A three-wire lead leaves a small plastic housing through its end wall, and customers tug and bend it there. This part closes the gap and protects the lead. Distances are from the wall's outer face, positive outward.
- Wall: 1.2 mm thick. Opening 5.8 mm wide and 3.0 mm high, corner radius 0.5 mm, split at mid-height by the housing's seam, which closes onto the part.
- Lead: three wires side by side, each 1.2 mm across. It comes with its plug on, so its bare ends are threaded through from outside, before the housing is closed.
- Inside, 3 mm behind the wall's outer face must suffice.
- Outside, up to 7 mm may stand out, but it must give way when the housing is tilted through a tight frame.
- Dust, grit, some grease.
- 100,000 a year.

Since the opening is split, the part can have a flange on each side of the wall and still drop in from the seam. Both flanges are 8.1 x 4.0 mm and 1.0 mm thick, so they overlap the opening by 1.15 mm at the sides and 0.5 mm above and below. As long as the grommet grips the lead, a tug either way ends on a flange.

The neck between them is 6.2 x 3.4 mm, 0.4 mm larger than the opening. The slot for the lead has only 0.1 mm of play, so closing the housing squeezes the soft TPE onto the wires and seals against dust.

Outside, a nose 5.0 mm long tapers from 7.0 x 3.4 to 5.2 x 2.6 mm. It gets softer toward its tip and spreads the bend of the lead. The slot widens by 0.3 mm at the tip, so no sharp edge meets the wires. Injection moulded TPE needs no curing, and it gives way in a tight frame.

The model, in build123d:

```python
"""Grommet. Along +Y from the outer face of the end wall."""

from build123d import *

WALL = 1.2
LEAD_IN = 0.3  # the slot widens by so much at the tip of the nose, over the same length
FLANGE_W, FLANGE_H, FLANGE_T, FLANGE_R = 8.1, 4.0, 1.0, 0.8
NOSE_ROOT, NOSE_TIP, NOSE_L = (7.0, 3.4), (5.2, 2.6), 5.0
NOTCH_W, NOTCH_H, NOTCH_R = 5.8, 3.0, 0.5
NECK_SQUEEZE = 0.4  # the case closes the grommet's neck by so much, onto the lead
LEAD_WIRE_D, SLOT_PLAY = 1.2, 0.1  # the grommet's slot is so much wider than the lead until the case squeezes it


def across(y):
    """A plane across the lead, facing +Y."""
    return Plane((0, y, 0), x_dir=(-1, 0, 0), z_dir=(0, 1, 0))


def lead_slot(back):
    """The lead's way through the grommet, with a funnel at the tip of the nose."""
    tip, slot_h = FLANGE_T + NOSE_L, LEAD_WIRE_D + SLOT_PLAY
    with BuildPart() as slot:
        for y, h in ((back, slot_h), (tip - LEAD_IN, slot_h), (tip, slot_h + LEAD_IN)):
            with BuildSketch(across(y)):
                SlotCenterToCenter(2 * LEAD_WIRE_D, h)
        loft(ruled=True)
    return slot.part


neck_l = WALL + 0.1
with BuildPart() as grommet:
    for start in (0, -neck_l - FLANGE_T):
        with BuildSketch(across(start)):
            RectangleRounded(FLANGE_W, FLANGE_H, FLANGE_R)
        extrude(amount=FLANGE_T)
    fillet(grommet.faces().sort_by(Axis.Y)[-1].edges(), 0.2)
    with BuildSketch(across(-neck_l)):
        RectangleRounded(NOTCH_W + NECK_SQUEEZE, NOTCH_H + NECK_SQUEEZE, NOTCH_R + NECK_SQUEEZE / 2)
    extrude(amount=neck_l)
    for y, (w, h) in ((FLANGE_T, NOSE_ROOT), (FLANGE_T + NOSE_L, NOSE_TIP)):
        with BuildSketch(across(y)):
            RectangleRounded(w, h, 0.4 * h)
    loft()
    add(lead_slot(-neck_l - FLANGE_T), mode=Mode.SUBTRACT)

result = grommet.part
```
